An easel's lid is held at any angle by a telescoping stay on each side. This is the outer half, hung from the lid. Measure along it from the upper pivot.

The lower pivot is 366 mm away with the lid shut, and the lid must stop when it is 540 mm away. There a screw head of 5 mm radius stands in your part's path. The inner half is a bar 14 mm wide and 13 mm thick. It carries an M5 bolt 263 mm from the lower pivot and ends 20 mm beyond it. A wing nut on the outside clamps both halves.

At the upper pivot, a 6 mm bush is clamped to the inner face by a 3.9 mm tapping screw that enters 17.8 mm. The stay holds up to 300 N of push. It works outdoors. Two per easel, 4,000 a year.

A channel guides the inner bar and keeps the two halves in line while the nut is loose. I rout it in a beech bar, 24 × 22 mm: 14.6 mm wide for 0.6 mm of play, and 13 mm deep, so the inner bar lies flush. That leaves a 9 mm floor for the nut to pull against and 4.7 mm walls.

A 5.7 mm slot in the floor takes the bolt. Its end is centred at 277 mm, because 540 less 263 is 277, so the slot itself stops the lid. At that point 93 mm of the inner bar is still in the channel.

The bar ends at 350 mm, 11 mm short of the lower screw head when the lid is shut. The channel starts 40 mm from the pivot, which leaves solid wood for the screw; its pilot is 18.5 mm deep.

CAD program (CadQuery, mm):

```python
"""Outer stay."""

import cadquery as cq

PLAY = 0.6
EDGE_R = 1.5
POCKET_R = 5  # corners of routed pockets
SLOT_W = 5.7
PIVOT_PILOT = 2.7
STAY_W, STAY_T, STAY_SLOT, STAY_ENDS, STAY_CHANNEL = 24, 22, (52, 277), (-25, 350), 40
BAR_W = 14
BAR_T = 13
PIVOT_DEPTH = 18.5

# A length of planed stock with eased edges
stock = (
    cq.Workplane("XY", origin=(STAY_ENDS[0], 0, 0))
    .box(STAY_ENDS[1] - STAY_ENDS[0], STAY_W, STAY_T, centered=(False, True, False))
    .edges("|X")
    .fillet(EDGE_R)
)

# A channel that runs out at the far end
channel = (
    cq.Workplane("XY", origin=(STAY_CHANNEL, 0, STAY_T - BAR_T))
    .box(
        STAY_ENDS[1] - STAY_CHANNEL + 2 * POCKET_R,
        BAR_W + PLAY,
        BAR_T,
        centered=(False, True, False),
    )
    .edges("|Z")
    .fillet(POCKET_R)
)

# A bolt slot in the channel's floor
slot = (
    cq.Workplane("XY", origin=(sum(STAY_SLOT) / 2, 0, 0))
    .slot2D(STAY_SLOT[1] - STAY_SLOT[0] + SLOT_W, SLOT_W)
    .extrude(STAY_T)
)

pivot_hole = (
    cq.Workplane("XY", origin=(0, 0, STAY_T))
    .circle(PIVOT_PILOT / 2)
    .extrude(-PIVOT_DEPTH)
)

result = stock.cut(channel).cut(slot).cut(pivot_hole)
```
